A small circuit board on a worn device sits in an open-topped housing and needs a lid that also holds the board down. Take the board's underside as z = 0 and its centre as origin. The board is 1.6 thick and rests on two bosses at (−9, −2.5) and (20, −2.5), each with an M2 thread below. The housing measures 53 × 31 outside, with 2 mm walls and its rim at z 9.2. In its +y wall is a window 43 wide, centred, open to the rim; three plug sockets, each 12.5 wide and at a pitch of 15, stand in it up to z 5.8. At the −x end a supply socket, 9.6 wide and centred on y −6.5, has its mouth at x −25.5, its top at z 9.0 and a latching ramp that rises to z 10.4 at x −22.5; the plug's latch over it must be worked by a finger. Loads are handling only. Keep below z 12. Thirty a year.

Two screws have to close the housing and clamp the board. The lid therefore has two posts, 5.2 mm across, that reach down to the board's top face at z 1.6. Countersunk screws pass through them into the bosses.

The plate is 1.5 mm thick with its underside at z 9.3, 0.1 mm above the rim. The posts are thus meant to land first, so that the screws' pull goes into the board, not the walls. Lid, housing and board can each be off by 0.1 to 0.2 mm, though, which can use up this gap. So each lid is first pressed on by hand, without screws: if the board still rattles, the rim is sanded down until the posts hold it.

A lip, 42.5 mm long, hangs in the window and ends at z 6.0. That closes the opening above the sockets and leaves 0.2 mm over them; the two 2.5 mm gaps between the sockets stay open. At the supply end a notch 7.6 mm wide, open to the edge, gives the latch room to lift.

Posts, lip and plate print as one PA12 piece without tooling.

The model, in CadQuery:

```python
"""Inlet cover. Its two posts clamp the board, its lip shuts the window over the headers; the board's underside is z = 0."""

import cadquery as cq

HEADER_W = 12.5
HEADER_T = 4.2
INLET_W = 9.6
INLET_L = 9.9
BOARD_L = 48
BOARD_W = 26
BOARD_T = 1.6
BOARD_HOLES = [(-9, -2.5), (20, -2.5)]
POD_WALL = 2
POD_GAP = 0.5
POD_ROOM = 7.6
COVER_T = 1.6
POD_L, POD_W = BOARD_L + 2 * (POD_GAP + POD_WALL), BOARD_W + 2 * (POD_GAP + POD_WALL)
OUTLETS, INLET_X, INLET_Y = (15, 0, -15), -25.5, -6.5
OUTLET_ROW = OUTLETS[0] - OUTLETS[-1] + HEADER_W

top = BOARD_T + POD_ROOM + COVER_T
cover = (
    cq.Workplane("XY", origin=(0, 0, top))
    .rect(POD_L, POD_W)
    .extrude(0.1 - COVER_T)
    .edges("|Z")
    .fillet(3)
    .faces(">Z")
    .edges()
    .chamfer(0.5)
)
lip = cq.Workplane("XY", origin=(0, (POD_W - POD_WALL) / 2, BOARD_T + HEADER_T + 0.2)).box(
    OUTLET_ROW, POD_WALL, POD_ROOM - HEADER_T, centered=(True, True, False)
)
# room for the latch of the supply plug
latch = cq.Workplane("XY", origin=(INLET_X, INLET_Y, top)).box(INLET_L + 2, INLET_W - 2, 2 * COVER_T)
posts = cq.Workplane("XY", origin=(0, 0, top)).pushPoints(BOARD_HOLES).circle(2.6).extrude(BOARD_T - top)

result = (
    cover.union(lip)
    .cut(latch)
    .union(posts)
    .pushPoints(BOARD_HOLES)
    .cskHole(2 * 1.15, 2 * 2.25, 90)
)
```
